Visitors should see the drive inside a robot's two largest joints, so each needs a see-through end cover that keeps out crumbs and damp cloths.

The datum is the centre of the housing's rim, on the joint axis.
1. The housing is Ø138. Its rim slants 13°, rising toward the side port.
2. Three M3 threads, 5 mm of them usable, lie 61.5 mm off axis at 60°, 180° and 300° from the port. Their seats are 5.5 mm above the datum at 60° and 300°, and 16.5 mm below it at 180°. Round each, the housing's wall has a Ø9.4 recess, open toward the axis.
3. Drive, plugs and leads stay within 55 mm of the axis and 4.5 mm above the datum.
4. A foam gasket on the rim is 1.35 mm thick when squeezed.
5. Staff remove the cover often, with a hex key.

Quantity: 400 a year.

Clear, tough and needed 400 times a year with deep screw wells: that points to injection-moulded polycarbonate. Machining would leave the wells and the inside to be polished.

The wall is 2.5 mm thick with 1° of draft. The top slants 10°, 17.5 mm above the datum on the axis, which clears the plugs at its low side.

Three Ø9 posts reach past the rim into the housing's recesses and locate the cap. Each has a 3 mm floor under the head of an M3 x 8 screw, which leaves 5 mm for the thread. The posts stop on their seats, so they, and not the screws' tightness, set the gasket's squeeze. A 0.8 mm deep seat in each foot takes a 1 mm O-ring that closes the screw hole.

At the foot less than 1 mm would separate post and wall, a sliver of mould steel, so a web fills it, 7.4 to 7.9 mm wide at its foot.

The part in CadQuery (millimetres):

```python
"""Large cap. z counts from the housing's front, so the brief's datum lies at z = 134.5; the port looks along +x."""

import math
import cadquery as cq

CLEARANCE = {2.5: 2.9, 3: 3.4, 4: 4.5, 5: 5.5, 6: 6.6, 8: 9}
CAP_HEAD = {2.5: 4.5, 3: 5.5, 4: 7, 5: 8.5, 6: 10, 8: 13}  # ISO 4762
RIM_SLOPE = 13  # the housing's rim under the cap, degrees
CAP_SLOPE = 10  # the cap's top, degrees
CAP_DRAFT = 1
CAP_ROUND = 5
POST_DRAFT = 0.6
POST_FLOOR = 3
CORD, GLAND, CORD_GRIP = 1, 0.8, 0.1  # an O-ring in each post's foot shuts the screw's hole
POST_ANGLES = (60, 180, 300)  # all angles round a joint count from its port
GASKET_GAP = 1.35


class LARGE:
    """One size of joint. z runs along its axis from the housing's front, at the output, to the cap; the port looks along +x."""
    d = 138
    rim = 134.5  # on the axis
    top = 152  # of the cap, on the axis
    cap_wall = 2.5
    post = (61.5, 9, 3)  # the cap's: distance from the axis, diameter, thread
    post_ring = post[2] + 0.5  # bore of the O-ring


def sin(degrees):
    return math.sin(math.radians(degrees))


def cos(degrees):
    return math.cos(math.radians(degrees))


def polar(r, angle):
    return r * cos(angle), r * sin(angle)


def slanted(z, slope):
    return cq.Workplane(cq.Plane(origin=(0, 0, z), xDir=(cos(slope), 0, sin(slope)), normal=(-sin(slope), 0, cos(slope))))


def below(plane):
    """All that lies under a slanted workplane."""
    return plane.rect(400, 400).extrude(-100)


def post_places(j):
    """Where the cap's posts stand: a little under the rim."""
    return [(*polar(j.post[0], a), round(j.rim + j.post[0] * cos(a) * sin(RIM_SLOPE) / cos(RIM_SLOPE) - 2)) for a in POST_ANGLES]


def cap_body(j, inset):
    """The cap's outside, or with inset its room; it runs on below the rim."""
    low, slope = j.rim - j.d / 4, sin(CAP_DRAFT) / cos(CAP_DRAFT)
    cone = cq.Solid.makeCone(
        j.d / 2 - inset + (j.rim - low) * slope,
        j.d / 2 - inset - (j.top + 15 - j.rim) * slope,
        j.top + 15 - low,
        cq.Vector(0, 0, low),
    )
    return (
        cq.Workplane(obj=cone)
        .intersect(below(slanted(j.top - inset, CAP_SLOPE)))
        .faces(">Z")
        .edges()
        .fillet(CAP_ROUND - inset)
    )


def cap_posts(j, wells):
    """The three posts with the seats of their O-rings, or the wells in them for the screws."""
    grow = 50 * sin(POST_DRAFT)
    if wells:
        r = CAP_HEAD[j.post[2]] / 2 + 0.25
        hole = cq.Workplane("XY").circle(CLEARANCE[j.post[2]] / 2).extrude(GLAND - POST_FLOOR)
        post = cq.Workplane(obj=cq.Solid.makeCone(r, r + grow, 50)).union(hole).translate((0, 0, POST_FLOOR))
    else:
        r = j.post[1] / 2
        seat = cq.Workplane("XY").circle((j.post_ring + 2 * CORD - CORD_GRIP) / 2).extrude(GLAND)
        post = cq.Workplane(obj=cq.Solid.makeCone(r, r + grow, 50)).cut(seat)
    posts = cq.Workplane("XY")
    for place, angle in zip(post_places(j), POST_ANGLES):
        posts = posts.union(post.rotate((0, 0, 0), (0, 0, 1), angle).translate(place))
    return posts


def cap_ribs(j):
    ribs = cq.Workplane("XY")
    for angle in POST_ANGLES:
        ribs = ribs.union(
            cq.Workplane("XY", origin=(0, 0, j.rim - j.d / 4))
            .transformed(rotate=(0, 0, angle))
            .center(j.post[0] + 5, 0)
            .rect(10, j.post[1] - 2)
            .extrude(80, taper=-POST_DRAFT)
        )
    return ribs


def cap_rim(j):
    return slanted(j.rim, RIM_SLOPE).workplane(offset=GASKET_GAP)


j = LARGE

room = cap_body(j, j.cap_wall).cut(cap_ribs(j)).cut(cap_posts(j, False))
feet = cap_posts(j, False).intersect(below(cap_rim(j)))  # the posts' ends reach into the housing, and locate the cap
cap = (
    cap_body(j, 0)
    .cut(room)
    .cut(below(cap_rim(j)))
    .union(feet)
    .cut(cap_posts(j, True))
)

result = cap
```
